A prosthetic hand is shown on a counter stand, and visitors should be able to read whose it is.

- The plate must give at least 200 by 50 mm of clear face for lettering, with no screws showing.
- It is carried only at its middle, by a holder with a flat face 18 mm wide and 40 mm high, leaning back 13 degrees.
- The plate's centre is 45 mm above the counter, and its lower edge must clear a foot 12 mm high. Keep it under 60 mm tall, so that its top edge clears the stand's post behind it, and under 270 mm wide.
- Someone may press on one end with about 10 N while cleaning.
- Indoor use; 50 a year.

Carried only at its middle, the plate is a cantilever to either side, so stiffness sets the thickness. At 242 by 56 mm the free length is 112 mm. In 3 mm aluminium, 10 N at the end bends it by about 0.5 mm, with a stress of 1120 / 84 = 13 MPa. Half the thickness would give eight times the bend, and it would feel like a loose sign.

That size leaves a margin round the lettering. The lower edge stays almost 6 mm above the foot.

5052 sheet yields at about 190 MPa, so I need no stronger alloy, and one would be no stiffer. The plate is laser-cut, tumbled to take off the edge, and anodised so that it can be wiped clean. Its corners have a 0.5 mm radius. It has no holes: it is glued to the holder from behind, and the face stays clear.

The part in build123d (millimetres):

```python
"""Nameplate, drawn lying flat: the origin is the middle of its back face, y runs up the plate and z out of its front."""

import cmath
import math
from build123d import *

NAMEPLATE = (242, 56, 3)


def xy(point):
    return point.real, point.imag


def band(*wheels, z=0):
    """The face inside a belt laid anticlockwise round wheels (x, y, r); a negative r is a hollow, 0 a sharp corner."""
    wheels = [(complex(x, y), r) for x, y, r in wheels]
    runs = []
    for (p, r), (q, s) in zip(wheels, wheels[1:] + wheels[:1]):
        right = cmath.rect(1, cmath.phase(q - p) - math.asin((s - r) / abs(q - p))) * -1j
        runs.append((p + r * right, q + s * right))
    edges, at = [], lambda p: Vector(p.real, p.imag, z)
    for (centre, r), (before, start), (end, after) in zip(wheels, runs[-1:] + runs, runs):
        if abs(end - start) > 1e-6:
            edges.append(Edge.make_tangent_arc(at(start), Vector(*xy(start - before)), at(end)))
        edges.append(Edge.make_line(at(end), at(after)))
    return Face(Wire(edges))


def outline(corners, inset=0, z=0):
    """A polygon with round corners (x, y, r), anticlockwise, drawn in by inset."""
    points, wheels = [complex(x, y) for x, y, _ in corners], []
    for before, here, after, (*_, r) in zip(points[-1:] + points, points, points[1:] + points[:1], corners):
        come, go = (here - before) / abs(here - before), (after - here) / abs(after - here)
        turn = cmath.phase(go / come)
        r = math.copysign(max(r - math.copysign(1, turn) * inset, 0.3) if r else 0, turn)
        wheels.append((*xy(here + (come + go) / abs(come + go) * 1j * (r + inset) / math.cos(turn / 2)), r))
    return band(*wheels, z=z)


def rectangle(x0, x1, y0, y1, r=0, z=0):
    return outline([(x0, y0, r), (x1, y0, r), (x1, y1, r), (x0, y1, r)], z=z)


with BuildPart() as part:
    extrude(rectangle(-NAMEPLATE[0] / 2, NAMEPLATE[0] / 2, -NAMEPLATE[1] / 2, NAMEPLATE[1] / 2, 0.5), NAMEPLATE[2])

result = part.part
```
